Four rollers carry a shuffling toy, and each must run free when its foot moves forward and lock when the foot pushes back. It turns on a 2 mm steel axle that can shift 0.8 mm forward in its slots; a fixed tooth, 3 mm wide on the roller's middle plane, stands 6.65 mm in front of the free axle's centre, with its underside 0.5 mm below that centre. Two rubber tyres, 14 mm outside, 9.6 inside and 4 wide, sit 9.5 mm either side of the middle, and the sole's ribs stand 24.2 mm apart. Tyre grip reaches 1.9 N, there is household dust, and 400,000 rollers are needed a year.

The lock needs no pawl or spring, because a wheel driven backward rolls itself forward onto the fixed tooth. So I put a ratchet in the middle and a drum for a tyre on each side, all in one acetal moulding that runs on steel without care.

The ratchet is 3 mm wide, with a tip radius of 6.5 mm. That clears the fixed tooth by 0.15 mm and the floor by 0.5. Its 20 teeth are 0.9 mm deep. One pitch is 2.2 mm at the tyre, and fewer teeth would waste more of each step. A tooth carries at most 1.9 × 7 / 6 = 2.2 N.

The tyre seats are about 10.1 mm across, so the rubber is stretched by 5% and grips. A shoulder stops it on the inside. At 23.4 mm long, the wheel has 0.4 mm on each side. The drums are cored from both ends to a 1.4 mm web, which keeps the drums' walls between 0.9 and 1.4 mm; under the ratchet's roots the ring is 1.6 mm thick. The bore narrows from 2.35 mm at the ends to 2.15 in the middle.

The model, in CadQuery:

```python
"""Wheel. A ratchet between two cored drums; each has a shoulder for its tyre.
The origin is the wheel's middle: x runs along the axle, y rearward and z up. The teeth lock only this way round"""

import math
import cadquery as cq

PLAY = 0.2  # by which each drum reaches past its tyre
TYRE_W = 4
TYRE_X = 9.5
DRUM_D = 10.4
AXLE_D = 2
WHEEL_X = TYRE_X + TYRE_W / 2 + PLAY
RATCHET_TEETH, RATCHET_TIP, RATCHET_ROOT, RATCHET_W = 20, 6.5, 5.6, 3


def rim(outline, inset):
    """A closed, counterclockwise outline of corners (u, v), drawn in by inset."""
    points = [cq.Vector(*p) for p in outline]
    corners = []
    for k, p in enumerate(points):
        a, b = (p - points[k - 1]).normalized(), (points[(k + 1) % len(points)] - p).normalized()
        inward = cq.Vector(-a.y - b.y, a.x + b.x)
        corners.append(p + inward * (inset / (1 + a.dot(b))))
    return corners


def turned(profile):
    """A body of revolution about the axle from corners (place along the axle, radius)."""
    return cq.Workplane("XY").polyline(profile).close().revolve(360, (0, 0, 0), (1, 0, 0))


def polar(radius, angle):
    return radius * math.cos(math.radians(angle)), radius * math.sin(math.radians(angle))


pitch, half, r, shoulder = 360 / RATCHET_TEETH, RATCHET_W / 2, DRUM_D / 2 - 0.1, TYRE_X - TYRE_W / 2
teeth = [polar(radius, 188 + k * pitch + a) for k in range(RATCHET_TEETH) for radius, a in ((RATCHET_ROOT, 0), (RATCHET_TIP, 0), (RATCHET_TIP, 3), (RATCHET_ROOT, pitch - 3))]

ratchet = (
    cq.Workplane("YZ", origin=(-half, 0, 0))
    .polyline(teeth).close()
    .workplane(offset=RATCHET_W)
    .polyline(rim(teeth, RATCHET_W * math.tan(math.radians(1)))).close()
    .loft(ruled=True)
)
drum = turned([
    (half, 0), (half, r + 0.35), (shoulder, r + 0.28), (shoulder, r - 0.03),
    (WHEEL_X - 0.4, r - 0.08), (WHEEL_X, r - 0.3), (WHEEL_X, 0),
])
core = turned([(WHEEL_X + 1, 2.05), (WHEEL_X + 1, 4.15), (0.7, 4.03), (0.7, 2.17)])

# Cored axle hole with a lead-in
bore = (AXLE_D + 0.35) / 2
narrow = bore - WHEEL_X * math.tan(math.radians(0.5))
axle = turned([(WHEEL_X + 0.2, 0), (WHEEL_X + 0.2, bore + 0.5), (WHEEL_X - 0.3, bore), (0, narrow), (0, 0)])

wheel = ratchet.union(drum).union(drum.mirror("YZ"))
for tool in (core, axle):
    wheel = wheel.cut(tool).cut(tool.mirror("YZ"))

result = wheel
```
